- Sits on the end of a stator tooth, and carries the turns of a coil round the corner.
- Datum: the motor's axis, and the end face of the stack.
- Tooth: 15 mm wide, from radius 55 to 72.3, with a wider head that reaches in to radius 52, and a 3 mm hole at radius 76.5 on its centre line.
- Slot liners 0.25 mm thick stand 3 mm out of the stack on both sides of the tooth.
- Coil: 78 turns of 1.0 mm wire, between radius 55.4 and 71.7, up to 9.9 mm thick.
- The next tooth is 30° away. A closing strip 8.4 mm wide must pass between neighbours near radius 54.
- The rotor turns at radius 51.25.
- Winding below 130 °C, at 540 V. One shape for both ends; 288,000 a year.

The number and the shape ask for moulding, and PA6-GF30 V0 is stiff enough for winding tension on thin guards. A foot 14.9 mm wide and 3.3 high stands between the liners' ends, hollow to keep its walls near 1.8 mm. Above it the crown is 15.6 mm wide, so it covers the liners' edges, and its rounded shoulders spare the enamel.

Two guards, 1.8 mm thick, hold the end turns. They reach 16.3 mm above the iron, while the thickest part of the coil reaches 15.4. The inner guard is only 19 mm wide. That leaves 9.2 mm to its neighbour, enough for the 8.4 mm strip, and it stays 1.9 mm clear of the rotor.

A tab behind the outer guard carries a tapered peg for the 3 mm hole. At its root the peg is 2.84 mm thick, so it locates the piece but does not grip: the winding fixture has to hold the piece against the stack until the coil traps it.

The part in CadQuery (millimetres):

```python
"""Tooth insulator. Stands on the end of a tooth, along X, with its hollow foot between the ends of two liners. The coil is wound over its crown, between the two guards."""

import cadquery as cq

TOOTH_W = 15
TOOTH_FROM = 55
TOOTH_TO = 72.3
PEG_D, PEG_R = 3, 76.5  # the hole in the stack that takes the peg
LINER_OUT = 3
FOOT_H = LINER_OUT + 0.3
CROWN_W, CROWN_T, GUARD_T, GUARD_H, GUARD_W = 15.6, 2.2, 1.8, 13, (19, 34)  # tooth insulator


def rectangle(x, width, z, radius=0):
    """A rectangle from x[0] to x[1], width wide about the X axis, at the height z."""
    plan = cq.Sketch().rect(x[1] - x[0], width)
    if radius:
        plan = plan.vertices().fillet(radius).reset()
    return cq.Workplane("XY", origin=(sum(x) / 2, 0, z)).placeSketch(plan)


inner, outer = TOOTH_FROM - GUARD_T, TOOTH_TO + GUARD_T

insulator = (
    rectangle((inner + 0.5, outer - 0.5), CROWN_W, FOOT_H)
    .extrude(CROWN_T)
    .edges("|X and >Z")
    .fillet(CROWN_T - 0.4)
)
for span, width in zip(((inner, TOOTH_FROM), (TOOTH_TO, outer)), GUARD_W):
    insulator = insulator.union(rectangle(span, width, FOOT_H, 0.5).extrude(GUARD_H, taper=0.8))

foot = rectangle((inner, outer), TOOTH_W - 0.1, FOOT_H).extrude(-FOOT_H, taper=1)
hollow = rectangle((TOOTH_FROM, TOOTH_TO), TOOTH_W - 2 * GUARD_T, 0, 1).extrude(FOOT_H, taper=2)
arm = rectangle((outer - 0.5, PEG_R + 2.5), 4, FOOT_H).extrude(-FOOT_H, taper=1)
peg = cq.Solid.makeCone(
    PEG_D / 2 - 0.08, PEG_D / 2 - 0.2, 2.5, cq.Vector(PEG_R, 0, 0), cq.Vector(0, 0, -1)
)

result = insulator.union(foot).cut(hollow).union(arm).union(peg)
```
